Six of these pieces, 60° apart, form the cage of a linear ball bush, and each guides 18 balls of 3.175 mm round a closed circuit. Measured from the axis and mid-length, loaded balls run on a 16 mm shaft with centres at radius 9.59 mm, and are free of load by 12 mm. The surrounding steel bore is 22.35 mm, with a channel of 4 mm radius reaching 24.6 mm across, centred 25.1° round from the loaded row. Stop rings of 21.7 mm bore have inner faces at ±15.94 mm; seals close the space at ±16.85 mm, inside a 21 mm washer bore. Ball drag pushes a piece endwise with about 2.2 N. It runs greased at up to 1.5 m/s, from −20 to +80 °C, and must keep the balls in when the shaft is out. Yearly need: 1.2 million.

At 1.2 million a year, an acetal moulding from a two-plate tool suits. The track therefore opens outward along one pull, with 1° draft, and the steel bore closes it.

Two 22.75 mm straights lie 4.5 mm apart, joined by turns of 2.25 mm radius. Eighteen balls fill the circuit but for about 1.1 mm. The track is 3.375 mm wide, 0.1 mm clear on each side of a ball. A 2.75 mm slit lets loaded balls reach the shaft but not fall out.

A lobe fits the steel channel with 0.1 mm play and stops rotation. A vee tongue on one edge enters the next segment's groove, so the six support each other like an arch.

The body is 31.6 mm long, which leaves 0.28 mm between the rings; a 60 °C rise uses 0.19 mm. A 20.5 mm collar reaches into each ring and thickens the wall behind the turns from 0.5 to 1.1 mm.

The model, in CadQuery:

```python
"""Cage segment."""

from math import atan2, cos, degrees, radians, sin, tan
import cadquery as cq

SHAFT_D = 16
SLEEVE_D = 28
LENGTH = 37
AXIAL_BAND = 0.2  # the sleeve's length is 0/-0.2, and is made to the middle of that
CHANNEL_D, CHANNEL_R = 24.6, 4  # channels over the return rows
CIRCUITS = 6  # the rows on either side share the load, however the bush is turned
BALL_D = 3.175  # 1/8 inch
ROW_BALLS, BALL_PITCH = 7, 3.25
TURN_R = 2.25
CAGE_L, CAGE_BORE, BORE_LEAD = 31.6, 16.4, 0.4
COLLAR_D, COLLAR_L, COLLAR_FILLET = 20.5, 0.6, 0.3  # backs the turns, inside the stop ring
CAGE_PLAY = 0.1  # a side, in the sleeve
SEAM_ANGLE, TONGUE_ANGLE = -15.5, -21  # root and crest of a segment's tongue, from its loaded row
TRACK_PLAY, TRACK_DRAFT = 0.2, 1
SLIT_W = 2.75  # narrower than a ball, which so stays in
END = (LENGTH - AXIAL_BAND / 2) / 2
CAGE_END = CAGE_L / 2 + COLLAR_L
LAND_D = SHAFT_D + 2 * BALL_D
TRACK_W = BALL_D + TRACK_PLAY
ROW_R = (SHAFT_D + BALL_D) / 2
ROW_END = ROW_BALLS * BALL_PITCH / 2
ROW_ANGLE = 360 / CIRCUITS
RETURN_ANGLE = degrees(atan2(2 * TURN_R, ROW_R))


def polar(radius, angle):
    return radius * cos(radians(angle)), radius * sin(radians(angle))


def track():
    """The room for one circuit, open toward +x: loaded row on y = 0, two turns, return row and slit."""
    flare = BALL_D * tan(radians(TRACK_DRAFT))
    room = (
        cq.Workplane("XY", origin=(ROW_R, 0, ROW_END))
        .moveTo(0, TRACK_W / 2)
        .threePointArc((-TRACK_W / 2, 0), (0, -TRACK_W / 2))
        .lineTo(BALL_D, -TRACK_W / 2 - flare)
        .lineTo(BALL_D, TRACK_W / 2 + flare)
        .close()
        .extrude(-2 * ROW_END)
        .faces(">Z")
        .wires()
        .toPending()
        .revolve(180, (0, TURN_R), (-1, TURN_R))
    )
    room = room.union(room.rotate((0, TURN_R, 0), (1, TURN_R, 0), 180))
    # The slit runs on into the turns, until the balls have left the shaft
    half = SLIT_W / 2
    turn_end = ROW_END + TURN_R
    slit = (
        cq.Workplane("YZ", origin=(ROW_R, 0, 0))
        .moveTo(-half, -ROW_END)
        .lineTo(-half, ROW_END)
        .tangentArcPoint((TURN_R, turn_end + half), relative=False)
        .tangentArcPoint((TURN_R, turn_end - half), relative=False)
        .tangentArcPoint((half, ROW_END), relative=False)
        .lineTo(half, -ROW_END)
        .tangentArcPoint((TURN_R, -turn_end + half), relative=False)
        .tangentArcPoint((TURN_R, -turn_end - half), relative=False)
        .tangentArcPoint((-half, -ROW_END), relative=False)
        .close()
        .extrude(-BALL_D)
    )
    return room.union(slit)


def seam(turned=0):
    """The vee in which two segments meet, from the bore outward: a tongue on one, a groove in the other."""
    corners = [(SHAFT_D / 2, SEAM_ANGLE), (ROW_R, TONGUE_ANGLE), (LAND_D / 2, SEAM_ANGLE), (SLEEVE_D, SEAM_ANGLE)]
    return [polar(radius, angle + turned) for radius, angle in corners]


# A land for the loaded row and a lobe for the return row, drawn on -x and then turned into place
lobe = cq.Workplane("XY", origin=(CHANNEL_R - CHANNEL_D / 2, 0, 0)).cylinder(CAGE_L, CHANNEL_R - CAGE_PLAY)
segment = (
    cq.Workplane("XY")
    .cylinder(CAGE_L, LAND_D / 2 - CAGE_PLAY)
    .union(lobe)
    .union(cq.Workplane("XY").cylinder(2 * CAGE_END, COLLAR_D / 2))
    .cut(cq.Workplane("XY").cylinder(2 * CAGE_END, CAGE_BORE / 2))
)
# By radius: lobe, bore, collar, land
segment = segment.edges(cq.selectors.RadiusNthSelector(2)).edges("not(<Z or >Z)").fillet(COLLAR_FILLET)
segment = segment.faces("<Z or >Z").edges(cq.selectors.RadiusNthSelector(0)).chamfer(BORE_LEAD)
segment = segment.rotate((0, 0, 0), (0, 0, 1), 180 + RETURN_ANGLE)

sector = (
    cq.Workplane("XY", origin=(0, 0, -END))
    .polyline([(0, 0), *seam(), *reversed(seam(ROW_ANGLE))])
    .close()
    .extrude(2 * END)
)
result = segment.intersect(sector).cut(track())
```
